Each door of a medicine cabinet turns on an upright 8 mm stainless rod, and two of these bearings connect door and rod. They sit in 12 mm reamed holes in the door's 3 mm aluminium ribs. The lower rib's near face must end up 12 mm above the cabinet floor, with the door's weight resting there. The upper rib is held off the lintel in the same way, with 3 mm to spare. The heaviest door weighs about 4 kg. A person leaning on an open door adds 100 N at its free edge, which comes to about 160 N sideways on one bearing. The door opens 110 degrees. No grease, please: medicines are stored beside it, and the cabinet is wiped with disinfectant. Three doors per cabinet make 1,200 pieces a year.

Acetal runs on stainless steel without grease and doesn't mind being wiped down. The piece is small and round, so it is turned, bored and parted from rod.

A collar 16 mm across and 12 mm long does two jobs. It sets the rib's height above the floor, and its end face is the thrust bearing. Door and leaning person together, 140 N on 148 mm², press it with 1 MPa.

The other end is a spigot 12.09 mm across. It presses into the rib with 0.09 mm of interference and stays put without glue. It is 6 mm long, twice the rib, and its tip is tapered for starting it straight.

The bore is 8.2 mm and runs the full 18 mm. Pressing the spigot in closes the bore by about 0.1 mm at the rib, so only 0.1 mm of the 0.2 mm of play is left there. That still lets one rod pass through bushes that are not perfectly in line. But the rod then bears on these 3 mm alone: sideways, 160 N over 8.1 × 3 mm is 6.6 MPa. Acetal yields at about 60 MPa, so it holds. In daily use the door's own weight, 40 N at half its width, gives a fifth of that, 1.3 MPa, so wear should be slow.

The model, in build123d:

```python
"""Hinge bush, drawn as it sits in the lower rib: z = 0 is the rib's near face, and the collar's end at z = -12 rests on the floor."""

import math
from build123d import *

HINGE_D = 8
RIB_T = 3
BUSH_COLLAR = 12
HINGE_BUSH_D = 12


def corners(points):
    """Each corner of a polygon, with its radius and the ways in and out."""
    spots = [Vector(p[0], p[1]) for p in points]
    return [(v, p[2] if len(p) > 2 else 0, (v - spots[k - 1]).normalized(), (spots[(k + 1) % len(spots)] - v).normalized()) for k, (p, v) in enumerate(zip(points, spots))]


def outline(*points):
    """A face through (x, y) or (x, y, corner radius), anticlockwise."""
    runs = []
    for v, r, a, b in corners(points):
        half = math.radians(a.get_angle(b)) / 2
        runs.append((v - a * r * math.tan(half), v + (b - a).normalized() * r * (1 / math.cos(half) - 1), v + b * r * math.tan(half)) if r else (v, None, v))
    edges = []
    for (start, mid, end), (onward, _, _) in zip(runs, runs[1:] + runs[:1]):
        edges += [Edge.make_three_point_arc(start, mid, end)] if mid is not None else []
        edges += [Edge.make_line(end, onward)] if (onward - end).length > 1e-6 else []
    return Face(Wire(edges))


def turned(profile):
    """Revolves a profile of (radius, z) about z."""
    revolve(Plane.XZ * outline(*profile), Axis.Z)


BUSH_R = HINGE_BUSH_D / 2 + 0.045
HINGE_BUSH = [(HINGE_D / 2 + 0.1, -BUSH_COLLAR), (8, -BUSH_COLLAR), (8, 0), (BUSH_R, 0), (BUSH_R, RIB_T + 2), (BUSH_R - 0.6, RIB_T + 3), (HINGE_D / 2 + 0.1, RIB_T + 3)]

with BuildPart() as part:
    turned(HINGE_BUSH)

result = part.part
```
